A robot measuring arm stands on a concrete floor on this part, held by M12 anchors; 20 are needed a year. From the turning axis at floor level, four Ø45 columns stand at x, y = ±95 mm, each with a 24 x 4 mm spigot and an M12 end thread, and bring 0.9 kN of weight and up to 880 N m of overturning moment. A measuring post between them must not tilt under that load: its Ø100 foot has four M8 holes at 45° and two 6 mm dowels at x = ±41, all on an 82 mm circle. It also carries a connector bracket (M5 threads in its underside at 154, −57 and 170, −57), a circuit board (M3, 60 x 120 about −108, 0), a servo drive (M3 at −23, −128 and 23, −92) and an M5 earth screw at 135, 30. Covers start 33 mm up and need two M5 threads in the front edge, x = −180, y = ±45, height 14.

The post must not feel the columns' load, so the anchors matter more than the plate's strength. 880 N m over 190 mm is 4.6 kN on each pair of columns. Four anchors at 320 x 285 mm hold the corners, and eight more stand 35 mm to either side of the columns, so that this force enters the floor before it bends the middle.

The plate is 360 x 325 x 25 mm, milled from 6061-T6 on both sides; 20 a year pay for no casting pattern. Its thickness takes a 13 mm counterbore from below for each column's M12 head and a 4.5 mm seat for the spigot above, with 7.5 mm left between them. It also takes 16 mm of M8 thread for the post.

Two 10 mm dowel holes let the plate return to its place on the floor. The bracket's screws are sunk from below too, so nothing stands proud of the underside.

The part in CadQuery (millimetres):

```python
"""Base plate."""

from math import cos, radians, sin
import cadquery as cq

PLATE = (360, 325, 25)
BOSS_AT = (168, 60)
BASE_TAB = (45, 14)
PITCH = {2: 0.4, 2.5: 0.45, 3: 0.5, 4: 0.7, 5: 0.8, 6: 1, 8: 1.25, 12: 1.75}
CLEAR = {2: 2.4, 2.5: 2.9, 3: 3.4, 4: 4.5, 5: 5.5, 6: 6.6, 8: 9, 12: 13.5}
COUNTERBORE = {3: 6.5, 4: 8, 5: 9.5, 6: 11, 8: 15, 12: 20}

DRIVE_HOLES = [(-23, -18), (23, 18)]
ANCHORS = (320, 285)
DOWELS = [(-160, 0), (160, 100)]
COLUMN_AT = 95
COLUMN_SPIGOT = (24, 4)
COLUMN_ANCHOR = 35
FOOT_PCD = 82
FOOT_PIN = 6
EARTH_AT = (135, 30)
INLET = dict(x=BOSS_AT[0], y=-62, flange=42, foot=30, thick=10, bore=30, holes=32, barrel=34, plug=41, length=72, screws=(-14, 2))  # the floor cable's connector
POWER_AT = (-108, 0)
POWER_HOLES = (60, 120)
DRIVE1_AT = (0, -110)


def polar(r, angle, at=(0, 0)):
    return at[0] + r * cos(radians(angle)), at[1] + r * sin(radians(angle))


def circle_of(pcd, n, start=0, at=(0, 0)):
    return [polar(pcd / 2, start + 360 * k / n, at) for k in range(n)]


def corners(x, y, at=(0, 0)):
    return [(at[0] + i * x / 2, at[1] + j * y / 2) for i, j in ((1, 1), (-1, 1), (-1, -1), (1, -1))]


def tapped(body, face, points, m, depth):
    """Blind threads, drilled three pitches deeper."""
    return (
        body.copyWorkplane(face)
        .pushPoints(points).hole(round(m - PITCH[m] + 0.01, 1), depth + 3 * PITCH[m])
        .copyWorkplane(face)
        .pushPoints(points).hole(m, depth)
    )


def shifted(points, at):
    return [(x + at[0], y + at[1]) for x, y in points]


COLUMNS = corners(2 * COLUMN_AT, 2 * COLUMN_AT)
COLUMN_ANCHORS = [(x + side * COLUMN_ANCHOR, y) for x, y in COLUMNS for side in (1, -1)]
INLET_SCREWS = [(INLET["x"] + x, -INLET["y"] - INLET["thick"] / 2) for x in INLET["screws"]]

t = PLATE[2]
TOP = cq.Workplane("XY", origin=(0, 0, t))
UNDER = cq.Workplane(cq.Plane((0, 0, 0), (1, 0, 0), (0, 0, -1)))  # the underside of a piece; its y is -y
SIDE = cq.Workplane(cq.Plane((-PLATE[0] / 2, 0, 0), (0, -1, 0), (-1, 0, 0)))  # normal points outward; its y is z

plate = cq.Workplane("XY").box(*PLATE, centered=(True, True, False)).edges("|Z").fillet(6)

plate = (
    plate.copyWorkplane(TOP)
    .pushPoints(corners(*ANCHORS)).hole(CLEAR[12])  # M12 floor bolts
    .copyWorkplane(TOP)
    .pushPoints(COLUMN_ANCHORS).hole(CLEAR[12])  # two more beside each column take its load straight into the floor, past the measuring post
    .copyWorkplane(TOP)
    .pushPoints(DOWELS).hole(10)  # ISO 2338 dowels in the floor
    .copyWorkplane(UNDER)
    .pushPoints(COLUMNS).cboreHole(CLEAR[12], COUNTERBORE[12], 13)
    .copyWorkplane(TOP)
    .pushPoints(COLUMNS).hole(COLUMN_SPIGOT[0], COLUMN_SPIGOT[1] + 0.5)
    .copyWorkplane(TOP)
    .pushPoints(circle_of(FOOT_PCD, 2)).hole(FOOT_PIN)
)
plate = tapped(plate, TOP, circle_of(FOOT_PCD, 4, 45), 8, 16)
plate = plate.copyWorkplane(UNDER).pushPoints(INLET_SCREWS).cboreHole(CLEAR[5], COUNTERBORE[5], 13)
plate = tapped(plate, TOP, [EARTH_AT], 5, 12)
plate = tapped(plate, SIDE, [(side * BASE_TAB[0], BASE_TAB[1]) for side in (1, -1)], 5, 12)
plate = tapped(plate, TOP, corners(*POWER_HOLES, POWER_AT) + shifted(DRIVE_HOLES, DRIVE1_AT), 3, 8)

result = plate
```
